Two battery packs lie side by side on top of a drone's frame, and this tray keeps them in place in flight. Datum: the frame plate's top on the upright axis; x right, y rear.
- Packs: 64 × 170 × 59 mm, 1.4 kg each, 2 mm apart. Length varies from 167 to 173 mm; foam stops 5 mm thick take this up at both ends. Rubber pads 1.5 mm thick lie under them.
- Two straps, 20 × 1.5 mm, go round both packs at y ±46.
- Frame plate: M3 threads at (±33, ±62). Screw heads stand on it at (±52, ±78), 7.6 mm across, and at (±65, ±65), 5.7 mm across. A hatch 96 mm square is open in the plate's middle, and notches 36.5 mm wide run from it to x ±88.
- A 1.5 mm lanyard ties on at the left side.
- Room: x ±72, y ±92.
- Lift can reach 3.2 g. 50 a year.

At 3.2 g the packs press down with 2.8 × 9.81 × 3.2 = 88 N, which the plate beneath carries round its hatch, while the tray's floor spans the opening. Otherwise the tray only has to locate them, so 2.5 mm walls 16 mm high are enough, and the straps do the holding.

The pocket is 134 × 177 mm. This leaves 2 mm beside the packs, and between the two foam stops exactly the 167 mm of the shortest pack; longer ones squeeze the foam.

The straps lie on the floor, beyond the ends of the pads, and leave through side slots 23 mm long and 3 mm high. No strap runs under the tray, so it sits flat. Holes of 9 and 7 mm in the floor clear the screw heads. Its own screws are countersunk, below the packs. A 3 mm eye in the left wall takes the lanyard.

Slots, eye and walls come in one printed piece of PA12, without a tool.

CAD program (CadQuery, mm):

```python
"""Battery tray. The straps lie on its floor, past the ends of the pads, and leave through slots in its sides. Foam on its end walls stops the packs."""

import cadquery as cq

ARM_BEARINGS = (45, 135, 225, 315)
CLEAR = {3: 3.4, 4: 4.5}  # clearance holes for M3 and M4
CLAMP_RS = (92, 130)
CLAMP_SCREWS = 37
TRAY_T = 2.5
TRAY_WALL = 16
TRAY_POCKET = (134, 177)
TRAY_SCREWS = (66, 124)
STRAP_W, STRAP_T, STRAP_Y = 20, 1.5, 46
EYE_D = 3
TRAY_EYE = (-TRAY_POCKET[0] / 2, 70, 11)
ARMS = [cq.Location((0, 0, 0), (0, 0, 1), bearing) for bearing in ARM_BEARINGS]
CLAMPS = [arm * cq.Location((r, 0, 0)) for arm in ARMS for r in CLAMP_RS]
CLAMP_HOLES = [clamp * cq.Location((0, side * CLAMP_SCREWS / 2, 0)) for clamp in CLAMPS for side in (-1, 1)]

width, length = TRAY_POCKET
tray = (
    cq.Workplane("XY")
    .rect(width + 2 * TRAY_T, length + 2 * TRAY_T)
    .extrude(TRAY_WALL)
    .edges("|Z")
    .fillet(7)
    .faces(">Z")
    .shell(-TRAY_T)
)
clamp_holes = (
    cq.Workplane("XY")
    .pushPoints(CLAMP_HOLES)
    .circle(4.5)
    .extrude(TRAY_T)
    .pushPoints(CLAMPS)
    .circle(3.5)
    .extrude(TRAY_T)
)
eye = cq.Workplane("YZ", origin=TRAY_EYE).circle(EYE_D / 2).extrude(2 * TRAY_T, both=True)

result = (
    tray.cut(clamp_holes)
    .cut(eye)
    .copyWorkplane(cq.Workplane("XY", origin=(0, 0, TRAY_T)))
    .rarray(1, 2 * STRAP_Y, 1, 2)
    .rect(width + 4 * TRAY_T, STRAP_W + 3)
    .cutBlind(2 * STRAP_T)
    .rarray(*TRAY_SCREWS, 2, 2)
    .cskHole(CLEAR[3], 6.9, 90)
)
```
